Design the leg that joins a front wheel to the pod of a 63 kg unmanned aircraft. Datum: x from the craft's centreline, z above ground, y from the axle's line.

At the top it lies against a flat side frame whose outer face is at x = 124. Four M6 screws go through at y = ±17, z = 354 and 390, into a plate that supports the frame down to z = 344. At the bottom, a crossbar to the opposite leg ends at x = 190, z = 110. The wheel's axle screws into that bar with an M10 thread and clamps the leg between them.

The leg leaves the pod through a slot in the belly at about z = 260, from x = 121 to 173 and 76 mm long in y. A separate fairing covers it.

The wheel's middle is at x = 285. A hard landing pushes it up with 262 N. We need 12 a year, for paved ground and dry weather.

The leg has to step outward by 66 mm between two flat, upright faces. A plate with two bends does this in one piece: laser-cut 6061-T6, folded on the brake.

Without help from the crossbar, the landing load bends the leg at the frame with 262 × 158.5 mm = 41.5 N m. A section 56 × 5 mm, less the two 6.6 mm holes of the lower screws, has 178 mm³, so the stress is 233 MPa. That is only just below the alloy's yield of about 240, and the crossbar has to give the margin. At 4 mm it would be 364 MPa and the leg would stay bent.

The width of 56 mm passes the 76 mm slot and leaves 11 mm beside the screws' centres. Between z = 300 and 165 the leg slopes at 26°, which brings it through the belly near the middle of the slot. The bends have a 20 mm inner radius, four times the thickness, because hard-tempered 6061 cracks in tight ones.

The axle hole is 10.2 mm, and the lower corners are rounded to 20 mm.

The model, in build123d:

```python
"""Front leg."""

from build123d import *

TRACK = 570
TYRE_D = 220
AXLE_Z = TYRE_D / 2
LEG_T, LEG_W, LEG_X, LEG_KNEES, LEG_TOP, LEG_BEND_R = 5, 56, 190, (300, 165), 402, 20
LEG_BOLTS = [(y, z) for y in (-17, 17) for z in (354, 390)]
PLY = 4
LONGERON_X = 120
BASE = (Align.CENTER, Align.CENTER, Align.MIN)


def boss(d, zs, places=((0, 0),), plane=Plane.XY, mode=Mode.ADD):
    with Locations(*[plane.location * Pos(x, y, min(zs)) for x, y in places]):
        Cylinder(d / 2, abs(zs[1] - zs[0]), align=BASE, mode=mode)


def bore(d, zs, places=((0, 0),), plane=Plane.XY):
    boss(d, zs, places, plane, Mode.SUBTRACT)


LEG_LINE = [(LONGERON_X + PLY + LEG_T / 2, LEG_TOP), (LONGERON_X + PLY + LEG_T / 2, LEG_KNEES[0]), (LEG_X + LEG_T / 2, LEG_KNEES[1]), (LEG_X + LEG_T / 2, AXLE_Z - 20)]
LEG_CORNER = 20

with BuildPart() as leg:  # a flat spring leg inside the fairing
    with BuildLine(Plane.XZ) as middle:
        FilletPolyline(*LEG_LINE, radius=LEG_BEND_R + LEG_T / 2)
    with BuildSketch(Plane((LEG_LINE[0][0], 0, LEG_TOP))):
        Rectangle(LEG_T, LEG_W)
    sweep(path=middle.wire())
    fillet(leg.edges().filter_by(Axis.X).group_by(Axis.Z)[0], LEG_CORNER)
    bore(6.6, (0, LEG_X), LEG_BOLTS, Plane.YZ)
    bore(10.2, (0, TRACK), [(0, AXLE_Z)], Plane.YZ)

result = leg.part
```
